The control tower of a carrier is bolted to the rear rail of its load frame at two points, 80 a year in all, and this piece holds each bolt in the rail. The rail is 40 mm square tube with a 3 mm wall and a 14.29 mm hole straight through; an M8 × 50 bolt comes from behind through 30 mm of tower post, and at the left point a tank stands only 4 mm from the rail's far side, so nothing may stick out there. A driver hauling on the handrail pulls each joint apart with up to 1 kN, and the bolt must be tightened fully without denting the rail.

With 4 mm behind the rail there is no place for a nut or a spanner, so the thread has to be in the rail itself. A thread cut in a 3 mm wall would be too short.

I fill the hole with a turned S235 bush, 14 mm outside and 40 mm long, tapped M8 right through. It ends flush with both faces of the rail. The tower post seats on the end of the bush, which takes the clamping force, and the rail's walls stay flat.

After 30 mm of tower post, 20 mm of the bolt is left in the thread. That is 2.5 diameters, ample for mild steel, and the tip stays inside the rail. Outside the thread 3 mm of wall remains.

The bush slips into its hole with 0.3 mm play and is welded at the ends. Both welds are then ground flush with the rail, or the post would seat on the beads and not on the bush. Its edges have 0.5 mm chamfers, and the thread is masked during powder coating.

The model, in build123d:

```python
"""Rail sleeve. Welded through the rear rail and tapped, so that the tower's bolt needs no nut beside the oil tank"""

from build123d import *

FRAME_TUBE = (40, 40, 3, 5)
CRUSH_TUBE = (14, 2.5)
FRAME = FRAME_TUBE[0]


def turned(profile):
    """A round piece about z from its half section, given as (diameter, z)."""
    with BuildPart() as part:
        with BuildSketch(Plane.XZ):
            Polygon(*[(d / 2, z) for d, z in profile], align=None)
        revolve(axis=Axis.Z)
    return part.part


outer = CRUSH_TUBE[0]
bore = 8
length = FRAME
edge = 0.5

result = turned([(bore + 2 * edge, 0), (outer - 2 * edge, 0), (outer, edge), (outer, length - edge), (outer - 2 * edge, length),
               (bore + 2 * edge, length), (bore, length - edge), (bore, edge)])
```
